- Hangs from the rear edge of a brush hood and stops dirty spray from flying towards the robot's tracks and electronics.
- Datum: a row of five M4 screws along the hood's sheet, at 0, ±200 and ±226 mm from its middle. The sheet is 460 mm long and ends 15 mm below the row.
- Another hood may adjoin at either end, so nothing may reach past the sheet's ends.
- At work the glass is 49 mm below the sheet's edge, and up to 6 mm nearer when the bristles are worn. The skirt must not drag on it.
- The brush turns inside the hood, more than 20 mm away.
- It has to yield when it meets a panel clamp or a hand.
- Sun, ozone, water, −10 to 60 °C.
- 600 a year.

A flap that yields and lives in sun and water is a job for EPDM, which stands ozone and weather. At 2 mm it hangs straight by itself and still bends aside.

The strip is 460 × 45 mm, as long as the hood's sheet, so adjoining skirts meet without overlap. It reaches 13 mm above the screw row, which leaves about 11 mm of rubber over each hole against tearing. Beside the two end holes only 1.9 mm is left to the strip's ends, so a corner that is pulled sideways can tear out there; the screws 26 mm further in then hold the strip. It hangs 32 mm below the row, or 17 mm below the sheet's edge. That keeps it 32 mm above the glass, and about 26 mm with worn bristles, so it catches flat spray without wiping dirt over clean panels.

Five Ø4.2 holes match the screws, whose heads clamp the rubber directly. The corners are rounded by 2 mm.

The outline is flat and plain, so it is cut from sheet, holes included, in one step.

The part in build123d (millimetres):

```python
"""Long skirt."""

from build123d import *

TRACK_GAUGE = 725
PLATE_T = 8
PLATE_IN = 53.5
PLATE_OUT = PLATE_IN + PLATE_T
LID_T = 2
BOSS_L = 14
ADAPTER_T = 10
BRACKET_T = 8
PIVOT_GAP = 4
ADAPTER_Z = -LID_T - BOSS_L - ADAPTER_T
BRACKET_Z = ADAPTER_Z - PIVOT_GAP - BRACKET_T
IDLE_ARM = TRACK_GAUGE / 2 + PLATE_OUT - BRACKET_Z
DRIVEN_ARM = IDLE_ARM - TRACK_GAUGE
BRUSH_L = 1450
HOOD_LONG = BRUSH_L / 2 + DRIVEN_ARM - LID_T
PORT_IN = 30
RIB_T = 8
SKIRT_T, SKIRT_W, SKIRT_EDGE = 2, 45, 13


def edge_screws(length):
    """Where along a hood the skirt has its inner screws; skirt_blank adds the one at each end."""
    return [k * (length / 2 - PORT_IN) for k in ((-1, 0, 1) if length == HOOD_LONG else (-1, 1))]


def skirt_blank(length):
    with BuildSketch() as sketch:
        with Locations((SKIRT_EDGE - SKIRT_W / 2, 0)):
            RectangleRounded(SKIRT_W, length, 2)
        with Locations(*[(0, s * (length - RIB_T) / 2) for s in (-1, 1)], *[(0, y) for y in edge_screws(length)]):
            Circle(2.1, mode=Mode.SUBTRACT)
    return sketch.sketch


with BuildPart() as part:
    extrude(skirt_blank(HOOD_LONG), SKIRT_T)

result = part.part
```
